On one side of a servo motor, 200 V leads come out and need an insulating hood of flame class V-0 that also withstands a tug on them. Heights are from the motor's mounting face, offsets from the side's centreline. Three phase leads leave a 6 mm hole at 44 mm, offset 1 mm; an earth screw at 43.5 mm, offset 5.5 mm to the other side, stands 4.9 mm out. These four 1.5 mm leads go on straight outward as one bundle, with a tie 5.6 mm across round it inside the hood. Two 1.5 mm brake leads leave a second 6 mm hole at 59.5 mm and pass outward over the hood's upper face, at 60.5 mm. A clamp, 20 x 6.5 mm, with a groove 3.4 mm wide and 0.6 mm deep for them, presses them there with two 2.2 mm tapping screws 14.8 mm apart. The motor offers two M2 threads, 4.2 mm deep, at 52.6 mm, 16 mm apart. 2,000 a year, indoors.

Live leads, small screws and thin walls point to a moulding in glass-filled PBT V0, which insulates and gives tapping screws a firm hold. Walls are 1.5 mm.

The hood has two depths. The upper box, 24 mm wide, is only 6.5 mm deep, enough for the clamp's seat. The lower snout is 14.5 mm deep, so the leads can gather in front of the earth screw. They leave through a 5 mm hole; the tie behind it is 5.6 mm across and cannot follow, so a tug stops at the hood.

Two bosses fill the box's upper corners and run into the side walls. Each reaches down to the motor, so the M2 screw clamps solid plastic and not a hollow roof. From above, each also takes a tapping screw in a 1.7 mm hole 5.3 mm deep, which ends 1.5 mm short of the M2 hole. A slide in the mould draws these two holes.

A groove 3.4 mm wide and 0.6 mm deep seats the brake leads.

The part in FreeCAD (millimetres):

```python
"""Lead hood. Covers the phase leads' hole, the earth screw and, together with the clamp, the brake leads' hole."""

import math

import FreeCAD as App
import Part
from FreeCAD import Vector

CLEARANCE = {2: 2.2, 2.5: 2.9, 3: 3.4, 4: 4.5, 6: 6.6}
MOULD_DRAFT = 0.6
HOOD_W, HOOD_Z, HOOD_DEPTH, HOOD_WALL = 24, (47.5, 60.5), 6.5, 1.5
SNOUT_W = 20
SNOUT_Z = (38.5, 48.5)
SNOUT_DEPTH = 14.5
SNOUT_HOLE_D = 5
HOOD_SCREW_Y = 8
HOOD_SCREW_Z = 52.6
HOOD_CLAMP_SCREW_Y = 7.4
HOOD_BOSS = (6.2, 9.5)  # the screw bosses run into the side walls
LEAD_D, POWER_LEAD_Z = 1.5, 43.5


def rounded_rectangle(x0, x1, y0, y1, radius, z):
    """A closed wire at height z, with its corners rounded."""
    corners = (
        (x1 - radius, y1 - radius, 0),
        (x0 + radius, y1 - radius, 90),
        (x0 + radius, y0 + radius, 180),
        (x1 - radius, y0 + radius, 270),
    )
    arcs = [Part.makeCircle(radius, Vector(x, y, z), Vector(0, 0, 1), a, a + 90) for x, y, a in corners]
    edges = []
    for i, arc in enumerate(arcs):
        following = arcs[(i + 1) % 4]
        edges += [arc, Part.makeLine(arc.Vertexes[-1].Point, following.Vertexes[0].Point)]
    return Part.Wire(edges)


def drafted_block(x0, x1, y0, y1, radius, z, height, taper):
    """A rounded block that narrows from z to z + height."""
    d = abs(height) * math.tan(math.radians(taper))
    start = rounded_rectangle(x0, x1, y0, y1, radius, z)
    end = rounded_rectangle(x0 + d, x1 - d, y0 + d, y1 - d, radius - d, z + height)
    return Part.makeLoft([start, end], True, True)


def hood_body(inset=0):
    """The hood's box and snout; with an inset, the room inside. Z points away from the motor, Y up from the flange's face."""
    blocks = []
    for width, (y0, y1), depth in ((HOOD_W, HOOD_Z, HOOD_DEPTH), (SNOUT_W, SNOUT_Z, SNOUT_DEPTH)):
        x = width / 2 - inset
        blocks.append(drafted_block(-x, x, y0 + inset, y1 - inset, 2 - inset, 0, depth - inset, MOULD_DRAFT))
    return blocks[0].fuse(blocks[1]).removeSplitter()


HOOD_SCREWS = [(s * HOOD_SCREW_Y, HOOD_SCREW_Z) for s in (-1, 1)]
CLAMP_SCREWS = [(s * HOOD_CLAMP_SCREW_Y, HOOD_DEPTH / 2) for s in (-1, 1)]
LEAD_NOTCH = (2 * LEAD_D + 0.4, 0.8 * LEAD_D)  # half its height is cut in the hood, half in the clamp; it squeezes the two brake leads

hood = hood_body().cut(hood_body(HOOD_WALL))

# screw bosses, and the bar that joins them along the wall
top = HOOD_Z[1] - HOOD_WALL / 2
ceiling = HOOD_DEPTH - HOOD_WALL
bosses = [
    drafted_block(x - HOOD_BOSS[0] / 2, x + HOOD_BOSS[0] / 2, top - HOOD_BOSS[1], top, 0.5, ceiling, -ceiling, 1)
    for x, _ in HOOD_SCREWS
]
bar = drafted_block(-HOOD_SCREW_Y, HOOD_SCREW_Y, top - HOOD_WALL, top, 0.5, ceiling, -ceiling, 1)
hood = hood.fuse(bosses[0].multiFuse([bosses[1], bar]).removeSplitter()).removeSplitter()

cuts = [Part.makeCylinder(CLEARANCE[2] / 2, HOOD_DEPTH + 2, Vector(x, y, -1)) for x, y in HOOD_SCREWS]
cuts.append(
    Part.makeCylinder(SNOUT_HOLE_D / 2, HOOD_WALL + 0.1 + 1, Vector(0, POWER_LEAD_Z, SNOUT_DEPTH + 1), Vector(0, 0, -1))
)
cuts.append(
    Part.makeBox(LEAD_NOTCH[0], LEAD_NOTCH[1], HOOD_DEPTH + 2, Vector(-LEAD_NOTCH[0] / 2, HOOD_Z[1] - LEAD_NOTCH[1] / 2, -1))
)
cuts += [Part.makeCylinder(0.85, 5.3, Vector(x, HOOD_Z[1], z), Vector(0, -1, 0)) for x, z in CLAMP_SCREWS]
for tool in cuts:
    hood = hood.cut(tool)

result = hood.removeSplitter()
Part.show(result)
```
